When a climbing robot loses power, a pin must catch its winch shaft. Design the wheel that the pin drops into.

- Shaft: 12.7 mm hexagon, carrying 16 N m from the hanging robot, always in the same sense.
- Pin: 6 mm thick, hardened, pointing straight at the shaft's axis. Its tip moves from 25 mm to 18 mm from that axis, pushed by a spring of 8 N.
- The winch must still be able to wind in with the pin down.
- The rope lies at a radius of 22 mm on the same shaft; the robot may sink 30 mm at most before it is caught.
- A spacer and a clip hold the wheel along the shaft.
- Indoor use; two a year.

A ratchet shape does both jobs. Each notch has a square flank that stops the pin, and a flat floor that rises to the rim and lifts the pin out when the winch winds in.

The rim is 48 mm across, 1 mm clear of the raised pin, and the floor lies 17 mm from the axis, 1 mm below the lowered one. Such a notch spans 53°, so six is the most that fit. They catch the robot within π × 44/6 = 23 mm.

The flank stands 0.4 mm off the pin, so the wheel turns 1° before they meet, and the tooth's tip touches first, 23.8 mm from the axis. There the pin pushes with 16 N m / 23.8 mm = 670 N. A tooth is 6.4 mm thick at its root and the wheel 6 mm: 670 × 6.8 / (6 × 6.4²/6) = 111 MPa, which 304 stainless, with a yield of about 210 MPa, would bear while the robot hangs still.

It would not bear the catch. After a free drop of 23 mm, and with rope and frame taken to give 2 mm under the robot's weight, the load peaks at 1 + √(1 + 2 × 23/2) = 5.9 times that at rest: about 655 MPa, three times the yield. So the wheel is made of 6 mm wear-resistant steel plate of 450 HB, which yields at about 1100 MPa, 1.7 times that peak. It is cut as delivered, and oil keeps the rust off indoors.

The outline is flat, so the laser cuts it whole, with the hexagon 0.2 mm loose on the shaft.

The model, in CadQuery:

```python
"""Lock wheel. A ratchet: as the rope runs out, the pin slides down a long ramp and meets a square flank."""

import math

import cadquery as cq

HEX = 12.7
LOCK_D = 48
LOCK_T = 6          # wear-resistant steel plate of 450 HB
LOCK_TEETH = 6
LOCK_PIN = 6
LOCK_STROKE = 7


notch = (
    cq.Workplane("XY")
    .box(LOCK_D / 2, LOCK_D / 2, LOCK_T, centered=False)
    .edges("|Z").fillet(1)
    .translate((LOCK_PIN / 2 + 0.4 - LOCK_D / 2, LOCK_D / 2 - LOCK_STROKE, 0))
)

part = (
    cq.Workplane("XY")
    .circle(LOCK_D / 2)
    .polygon(6, (HEX + 0.2) / math.cos(math.pi / 6))
    .extrude(LOCK_T)
)
for i in range(LOCK_TEETH):
    part = part.cut(notch.rotate((0, 0, 0), (0, 0, 1), i * 360 / LOCK_TEETH))

result = part
```
